- Carries a walking robot's whole leg: it passes a servo's turning to an arm below, and runs in a bearing that spares the servo part of the leg's tilting load.
- Datum: the servo's output face, pointing down; depths are measured downward from it.
- Output: 20.5 mm across, centring boss 7.95 mm x 1.5 high, M2 threads on a 16 mm circle.
- Bearing: 25 x 32 x 4 mm, from depth 0 to 4. Its inner ring is 27.2 mm across outside.
- The fixed plate that holds the bearing ends at depth 3.5.
- Arm: flat, with an 8.03 mm centre hole and four 2.3 mm holes on the same circle. It turns under the plate and must not rub.
- Loads: 3.8 N m of turning at stall; 1.3 N m of steady tilting, 3.8 N m at worst; about 25 N along the axis.
- Two a robot, so 50 a year.

All the faces that matter are round and share one axis, so the hub is turned from 6061 bar, with its four screw holes drilled in a jig.

The journal is 24.96 mm, which leaves 0.04 mm in the bearing for retaining compound. Below it a flange 27 mm across and 1 mm thick carries the inner ring. It stays inside that ring's 27.2 mm, so it can't touch the shield. It also puts the arm at depth 5, 1.5 mm under the plate.

An 8 mm recess, 1.8 mm deep, centres the hub on the servo's boss. A 7.94 mm spigot below centres the arm in turn, so the screws don't have to centre anything.

Four M2 screws clamp arm, hub and output together. At stall each answers for 3.8 / (4 x 0.008) = 119 N, partly taken by friction between the clamped faces. A 4 mm bore runs through the middle.

The model, in FreeCAD:

```python
"""Yaw hub, drawn upside down: z = 0 is the servo's output face, and z is the depth from it toward the arm."""

import math
import FreeCAD as App
import Part
from FreeCAD import Vector

M2_CLEAR = 2.3
LEAD_IN = 0.3
HORN_PCD = 16
PILOT_D = 8
PILOT_H = 1.5
SPIGOT_FIT = 0.06
YAW_BEARING = (25, 32, 4)
BOND = 0.04  # play of a bearing's ring, for retaining compound
YAW_JOURNAL = YAW_BEARING[0] - BOND
HUB_FLANGE, HUB_BORE = (27, 1), 4
Z = Vector(0, 0, 1)
FAR = 200


def bolt_circle(pcd, start=45, angles=range(0, 360, 90)):
    return [(pcd / 2 * math.cos(math.radians(start + a)), pcd / 2 * math.sin(math.radians(start + a))) for a in angles]


def turn(profile):
    """Revolves (radius, z) corners about z."""
    points = [Vector(radius, 0, z) for radius, z in profile]
    face = Part.Face(Part.makePolygon(points + points[:1]))
    return face.revolve(Vector(0, 0, 0), Z, 360)


def piloted_disc(rim, height, spigot_d, spigot, bore, holes):
    """A hub with a recess for the horn's pilot below, and a spigot for the next piece above."""
    r, fit, c = PILOT_D / 2, (spigot_d - SPIGOT_FIT) / 2, LEAD_IN
    hub = turn([(bore / 2, PILOT_H + 0.3), (r, PILOT_H + 0.3), (r, c), (r + c, 0), *rim, (fit, height),
                (fit, height + spigot - c), (fit - c, height + spigot), (bore / 2, height + spigot)])
    return hub.cut([Part.makeCylinder(M2_CLEAR / 2, 2 * FAR, Vector(x, y, -FAR), Z) for x, y in holes])


r, width = YAW_JOURNAL / 2, YAW_BEARING[2]
height = width + HUB_FLANGE[1]

result = piloted_disc([(r - LEAD_IN, 0), (r, LEAD_IN), (r, width), (HUB_FLANGE[0] / 2, width), (HUB_FLANGE[0] / 2, height)], height, PILOT_D, PILOT_H, HUB_BORE, bolt_circle(HORN_PCD))
Part.show(result)
```
